Needed: the inner end of a folding rotor arm, 720 a year. The datum is the plane where the arm meets the fixed stub; the arm runs outward from it.
- The arm is a carbon tube, 35 mm outside and 33 mm bore.
- The stub's nose is a ring, 42 mm outside and 36 mm bore, with a notch at the top 5.2 mm wide and 3.5 mm deep. It must centre the arm and stop it from twisting.
- The stub's fork is 11.06 mm wide inside, with a 0.5 mm friction washer on each side. Its 6 mm pin lies 7 mm inboard and 12 mm below the axis.
- Folded 90° down, the arm rests on a stub face 8.5 mm inboard of the pin.
- A collar slides along the tube and pulls the joint shut with a 45° internal cone, 38 to 44.2 mm across.
- An 8 mm harness in a loose braid, 16 mm across, passes through, above the hinge.
- Load: 100 N at the rotor, 517 mm from the pin, upward when locked, or against the stop when folded.
- Used outdoors.

The collar decides the outside: a 43 mm flange, 2 mm thick, runs down to the tube's 35 mm in a 45° cone. The cone leads the collar on and is also its seat. Behind it a 42 mm plug, 32.9 mm across, is bonded in the tube and has two cross holes for rivets. With a 1.2 mm wall it sees about 50 N m, or 55 MPa.

On the face stand two arcs, 3 mm high and 35.8 mm across, which centre the arm in the nose. A 5 mm key between them takes the twist.

The tongue is 10 mm wide and 11 mm deep. Folded, the arm pries on the stop with a lever of about 8 mm, so the pin carries 6.5 kN. The tongue's root then sees 6,500 × 7 / 202 = 225 MPa. That would leave 6061 little margin, so I use 7075. A flat milled 20.5 mm below the axis meets the stop squarely at 90°. Turning makes the round faces, and milling the tongue, arcs and cable window; black anodising follows.

The part in OpenSCAD (millimetres):

```openscad
// Arm fitting. x runs outward along the arm's axis and z up; the plane where the arm meets the stub is at x = 24 (BUTT).

$fn = 96;
EPS = 0.01;

RIVET_HOLE = 3.1;
GLUE = 0.1;
NOSE_D = 42;
NOSE_BORE = 36;
BUTT = 24;
PIVOT_X = 17;
PIVOT_Z = -12;
KNUCKLE_R = 5.5;
NOSE_Z = PIVOT_Z + KNUCKLE_R;
FLANGE_D = 43;
FLANGE = 2;
PAD_Z = -20.5;
TONGUE = 10;
FORK = 18;
KEY = 5;
KEY_TOP = 20.6;
KEY_GAP = 5;
CROWN_HIGH = 3;
PIN_D = 6;
TUBE_RIVET_X = 63;
TUBE_D = 35;
TUBE_BORE = 33;
TUBE_X = BUTT + FLANGE + (FLANGE_D - TUBE_D) / 2;  // a cone of 45 degrees leads the collar from the tube onto the flange, and is its seat
PLUG_D = TUBE_BORE - GLUE;
PLUG_END = 72;
PLUG_BORE = 30.5;
PLUG_WINDOW = 30;

// The solid of revolution of [distance along the axis, diameter] corners.
module turned(profile) {
    rotate([0, 90, 0])
        rotate_extrude()
            polygon([for (p = profile) [p[1] / 2, p[0]]]);
}

// A sketch with x across the arm and y up, extruded outward from x = from to x = to.
module along_arm(from, to) {
    translate([from, 0, 0])
        rotate([90, 0, 90])
            linear_extrude(to - from)
                children();
}

// A cross hole along y, through [x, z].
module side_hole(x, z, d, reach) {
    translate([x, 0, z])
        rotate([90, 0, 0])
            cylinder(d = d, h = 2 * reach, center = true);
}

// The bore of a fitting, cut flat above the hinge; x across the arm, y up.
module cable_window(d, floor) {
    offset(r = 3.5) offset(delta = -3.5)
        difference() {
            circle(d = d);
            translate([-d, floor - d]) square([2 * d, d]);
        }
}

// Side view of a hinge lug from x = root, rounded about the pin.
module knuckle(root) {
    translate([PIVOT_X, PIVOT_Z - KNUCKLE_R])
        square([root - PIVOT_X, 2 * KNUCKLE_R]);
    translate([PIVOT_X, PIVOT_Z]) circle(KNUCKLE_R);
}

// Two arcs that centre the arm in the nose, and the key between them; x across the arm, y up.
// The cable window trims their inside.
module crown_outline() {
    difference() {
        circle(NOSE_BORE / 2 - 0.1);
        translate([-NOSE_D / 2, -NOSE_D]) square(NOSE_D);
        square([KEY + 2 * KEY_GAP, NOSE_D], center = true);
    }
    translate([-KEY / 2, 0]) square([KEY, KEY_TOP]);
}

module blank() {
    turned([
        [BUTT, 0],
        [BUTT, FLANGE_D],
        [BUTT + FLANGE, FLANGE_D],
        [TUBE_X, TUBE_D],
        [TUBE_X, PLUG_D],
        [PLUG_END - 0.5, PLUG_D],
        [PLUG_END, PLUG_D - 1],
        [PLUG_END, PLUG_BORE],
        [TUBE_X, PLUG_BORE],
        [TUBE_X, 0]
    ]);
}

module fitting() {
    difference() {
        union() {
            difference() {
                union() {
                    blank();
                    along_arm(BUTT - CROWN_HIGH, BUTT + EPS) crown_outline();
                }
                along_arm(BUTT - CROWN_HIGH - EPS, TUBE_X + EPS)
                    cable_window(PLUG_WINDOW, NOSE_Z);
                // the fold's stop
                translate([BUTT - FLANGE_D / 2, -FLANGE_D / 2 - EPS, PAD_Z - FLANGE_D])
                    cube([FLANGE_D, FLANGE_D + 2 * EPS, FLANGE_D]);
            }
            rotate([90, 0, 0])
                linear_extrude(TONGUE, center = true)
                    knuckle(BUTT + EPS);
        }
        side_hole(PIVOT_X, PIVOT_Z, PIN_D, FORK);
        side_hole(TUBE_RIVET_X, 0, RIVET_HOLE, TUBE_D);
    }
}

fitting();
```
